In a drone's outer-rotor motor, this is the fixed part: it joins the wound stator and the shaft's bearings to the arm. Heights are from the arm's face.

- Four M3 screws from below on a 16 mm circle, reaching 3 mm above the arm. A hard landing pulls about 40 N on the worst one.
- Stator: bore 11.04 mm, from 6.5 to 13.5 mm high. Its coils hang down to 4.7 mm outside a radius of 7.4 mm, and its three wires leave sideways at the bottom.
- Two bearings, 4 × 9 × 4 mm, as far apart as fits. The turning bell's collar starts at 17.25 mm, with an O-ring of 1 mm cord under it. The shaft ends at 1.5 mm, where a screw and a 5 mm washer hold the lower bearing's inner ring.
- Thrust 14 N, torque 0.2 N m, stator warm in use.
- The rotor's air gap is only 0.15 mm, so bearings and stator must be concentric.

Make 1,600 a year.

Concentricity decides the process: the bearing seats and the stator's tube are turned in 7075-T6, then the foot is milled. Aluminium also carries the stator's heat to the arm.

The foot is 3.5 mm thick. That holds the full 3 mm of screw, with 0.5 mm over, and stays 1.2 mm below the coils. Four scallops cut its 26 mm disc down to lugs round the tapped holes, which saves mass and lets air in and wires out.

A 12.2 mm shoulder stops the stator at 6.5 mm, and an 11 mm tube leaves 0.02 mm all round for adhesive. The tube ends at 16.5 mm, below the bell's collar.

Bearings press into 8.99 mm seats from both ends, against the ends of an 8.1 mm bore. Their centres are 11 mm apart, the most this height allows with the lower one recessed 1.5 mm. The tube's wall at the upper seat is 1 mm. Chamfers of 0.3 mm lead the bearings in. The press alone doesn't hold every bearing when warm: it is 0.01 mm on a full-size ring, but 0.002 mm on one at the small end of its 0.008 mm tolerance, and at 80 °C the aluminium seat opens about 0.006 mm more than the steel ring. That would leave the small ring 0.004 mm loose. Both seats therefore get a thin film of bearing retaining compound, kept off the shields, before the bearings are pressed in, and it cures before the bell goes in.

The model, in build123d:

```python
"""Motor base."""

from math import cos, hypot, radians, sin
from build123d import *

MOTOR_HOLES = 16  # the 16 x 16 standard of 5-inch motors: four M3 on a 16 mm circle
BASE_D, BASE_T, SCALLOP_R, SCALLOP_AT, LUG_R = 26, 3.5, 8, 15, 1.5
SHOULDER_D, TUBE_D, TUBE_TOP, STEP_BORE = 12.2, 11, 16.5, 8.1
BEARING_D = 9
BEARING_W = 4
BEARING_Z = (1.5, TUBE_TOP - BEARING_W)
STATOR_Z = 6.5
LEAD_IN = 0.3
BEARING_SEAT = BEARING_D - 0.01  # a light press, with retaining compound to hold the bearings when warm
LOW = (Align.CENTER, Align.CENTER, Align.MIN)


def polar(r, angle):
    return r * cos(radians(angle)), r * sin(radians(angle))


def motor_holes(turn=0):
    return [polar(MOTOR_HOLES / 2, turn + 45 + 90 * k) for k in range(4)]


def turned(profile):
    """A solid of revolution about z from (radius, z) corners."""
    with BuildPart(mode=Mode.PRIVATE) as part:
        with BuildSketch(Plane.XZ):
            with BuildLine():
                Polyline(profile, close=True)
            make_face()
        revolve(axis=Axis.Z)
    return part.part


def base_outline():
    with BuildSketch(mode=Mode.PRIVATE) as foot:
        Circle(BASE_D / 2)
        with PolarLocations(SCALLOP_AT, 4):
            Circle(SCALLOP_R, mode=Mode.SUBTRACT)  # air, and the way out for the wires
        fillet(foot.vertices().filter_by(lambda v: hypot(v.X, v.Y) > BASE_D / 2 - 0.1), LUG_R)
    return foot.sketch


seat, step, low, high = BEARING_SEAT / 2, STEP_BORE / 2, BEARING_Z[0] + BEARING_W, BEARING_Z[1]
with BuildPart() as base:
    extrude(base_outline(), BASE_T)
    Cylinder(SHOULDER_D / 2, STATOR_Z, align=LOW)
    Cylinder(TUBE_D / 2, TUBE_TOP, align=LOW)
    chamfer(base.edges().sort_by(Axis.Z)[-1], LEAD_IN)
    add(turned([(0, 0), (seat + LEAD_IN, 0), (seat, LEAD_IN), (seat, low), (step, low), (step, high), (seat, high), (seat, TUBE_TOP - LEAD_IN), (seat + LEAD_IN, TUBE_TOP), (0, TUBE_TOP)]), mode=Mode.SUBTRACT)
    with Locations(*motor_holes()):
        Hole(3 / 2)

result = base.part
```
